This flat tray hangs under a drone's hub and carries all its instruments. The origin is the tray's centre, x aft, in mm.

- Rail clamps stand on top; their M3 bolts pass at (±61.5, ±40.5). Each clamp covers x = 55.5 to 67.5 and y = 22.5 to 45, and likewise on the other quarters.
- Four M3 posts hang below at x = -45 and 51, y = ±41, and hold the sensor plate.
- The computer, 100 x 72 mm, hangs 5 mm below, with M2.5 holes at x = -41 and 51, y = ±32. It makes up to 25 W, and its back faces the tray.
- Cables rise past both ends on the centre line, at x = ±60.5.

Everything together weighs 1.5 kg and lands at three times its weight. Five a year, so no tooling.

All the interfaces are holes in one plane, so this is a sheet: 2 mm phenolic laminate, routed. It also insulates above the computer's bare back.

The load path is short. Each post hangs at most 16.5 mm from its clamp bolt in x. At three times the weight a corner takes 11 N, so 0.18 N m bends the strip at the bolt, 28 mm wide less the 3.4 mm hole. That is about 11 MPa, where the laminate bears roughly 100.

The outline is 134 x 96 mm, which seats the clamps but for 0.5 mm at their outer ends. Both ends are notched on the centre line, to x = -51 and x = 56, so the cables rise without a hole to thread.

Three windows of 22 x 44 mm open the computer's back to the air and save about 8 g. The 10 mm ribs between them keep the two sides tied together.

CAD program (FreeCAD, mm):

```python
"""Payload tray."""

import FreeCAD as App
import Part
from FreeCAD import Vector

SHEET = 2                                   # the tray's thickness
M25_CLEAR = 2.7
M3_CLEAR = 3.4
RAIL_Y = 30
HANGER_X = 72
HANGER_T = 5
GROMMET_LIP = 2
SADDLE_L = 12
SADDLE_BOLT = 10.5
SADDLE_X = HANGER_X - HANGER_T / 2 - GROMMET_LIP - SADDLE_L / 2      # each clamp stands against a rubber grommet in the hanger that carries its rail, so that the payload can't slide
POSTS = [(x, y) for x in (-45, 51) for y in (-41, 41)]
TRAY_EDGE = [(56, 16), (67, 22), (67, 48), (-67, 48), (-67, 22), (-51, 16)]
COMPUTER_X = 5
COMPUTER_HOLES = [(x, y) for x in (-46, 46) for y in (-32, 32)]


def halves(points):
    """A whole outline from its half above the x axis."""
    return points + [(x, -y) for x, y in reversed(points)]


def rounded(plate, radius):
    """A plate with its upright edges rounded."""
    return plate.makeFillet(radius, [e for e in plate.Edges if e.BoundBox.ZLength > SHEET / 2])


SIDES = [-1, 1]                             # port, starboard
SADDLE_POSTS = [(x, side * (RAIL_Y + SADDLE_BOLT)) for side in SIDES for x in (-SADDLE_X, SADDLE_X)]
COMPUTER_POSTS = [(COMPUTER_X + x, y) for x, y in COMPUTER_HOLES]

points = [Vector(x, y, 0) for x, y in halves(TRAY_EDGE)]
face = Part.Face(Part.makePolygon(points + points[:1]))
tray = rounded(face.extrude(Vector(0, 0, SHEET)), 2)

cuts = []
for x in (-32, 0, 32):
    window = Part.makeBox(22, 44, SHEET, Vector(COMPUTER_X + x - 11, -22, 0))
    cuts.append(rounded(window, 6))
for x, y in POSTS + SADDLE_POSTS:
    cuts.append(Part.makeCylinder(M3_CLEAR / 2, SHEET + 2, Vector(x, y, -1)))
for x, y in COMPUTER_POSTS:
    cuts.append(Part.makeCylinder(M25_CLEAR / 2, SHEET + 2, Vector(x, y, -1)))

result = tray.cut(cuts)
Part.show(result)
```
